We need a threaded anchor for granite. It gives M8 screws something to hold in the slab and beam of a measuring machine, where they fix linear modules, stage posts and cable trays.

- The anchor is bonded into a blind bore and ends flush with the lapped face.
- Screws enter it by up to 14 mm.
- The closest anchors are 40 mm apart, centre to centre, and the stone between them must stay sound.
- Each screw is tightened to 5 kN, straight out of the stone.
- The granite is wiped down with water-based cleaner, and rust would stain it.

We use 600 a year.

The bond has to hold 5 kN, so I size the outside first. At 24 mm diameter and 25 mm length the glued wall is π × 24 × 25 = 1,885 mm², which puts 2.7 MPa on the epoxy. Neighbours at 40 mm still have 16 mm between them, nearly all of it stone.

Two grooves, 2 mm wide and 0.8 mm deep, let the epoxy key into the metal, so that side of the bond does not rely on adhesion alone. The stone's side does, because the bore is plain: it must be clean and dry before the anchor is glued in.

The M8 thread is 16 mm deep for screws that enter 14. Its core hole stops 5 mm short of the bottom, which keeps epoxy out of the thread.

It is turned from 303 stainless bar, which cuts freely and does not rust under the cleaner, then tapped, parted off and faced. The ends have 0.4 mm chamfers.

The part in build123d (millimetres):

```python
"""Insert M8."""

from functools import cache
from build123d import *

PITCH = {2: 0.4, 2.5: 0.45, 3: 0.5, 4: 0.7, 5: 0.8, 6: 1, 8: 1.25, 12: 1.75, 16: 2, 24: 3}
BREAK = 0.4  # broken edges and lead-ins
INSERT_GROOVES, INSERTS = (-8, -16), {4: (14, 25, 10), 8: (24, 25, 16), 12: (28, 40, 28)}  # thread: outside, length, depth of thread
X, Y, Z = Vector(1, 0, 0), Vector(0, 1, 0), Vector(0, 0, 1)
CUT = Mode.SUBTRACT
ON = (Align.CENTER, Align.CENTER, Align.MIN)


def at(x, y, z, up=Z, side=None):
    """A place whose z points along up, and whose x along side."""
    up = Vector(up)
    return Location(Plane((x, y, z), x_dir=side or (Y if abs(up.X) > 0.9 else X), z_dir=up))


def rods(points, way, d, length, mode=Mode.ADD):
    with Locations(*[at(*p, way) for p in points]):
        Cylinder(d / 2, length, align=ON, mode=mode)


def drill(points, way, d, depth):
    rods(points, way, d, depth, CUT)


def tap(points, way, m, depth):
    """Blind thread, with three pitches of core hole behind it."""
    drill(points, way, round(m - PITCH[m] + 0.01, 1), depth + 3 * PITCH[m])
    drill(points, way, m, depth)


def outline(points, plane=Plane.XY, radii=None):
    """A polygon on the plane; radii rounds the corners of the given numbers."""
    with BuildSketch(plane) as sketch:
        with BuildLine():
            Polyline(*points, close=True)
        make_face()
        for k, r in (radii or {}).items():
            fillet(sketch.vertices().sort_by_distance((*points[k], 0))[0], r)
    return sketch.sketch


def turned(points, mode=Mode.ADD):
    """Revolves (radius, z) points about z."""
    revolve(outline(points, Plane.XZ), Axis.Z, mode=mode)


@cache
def make_insert(m):
    """Bonded into the granite; the grooves key it in the epoxy"""
    d, length, deep = INSERTS[m]
    with BuildPart() as insert:
        rods([(0, 0, 0)], -Z, d, length)
        chamfer(insert.edges().filter_by(GeomType.CIRCLE), BREAK)
        for z in INSERT_GROOVES:
            turned([(d / 2 - 0.8, z), (d, z), (d, z + 2), (d / 2 - 0.8, z + 2)], CUT)
        tap([(0, 0, 0)], -Z, m, deep)
    return insert.part


result = make_insert(8)
```
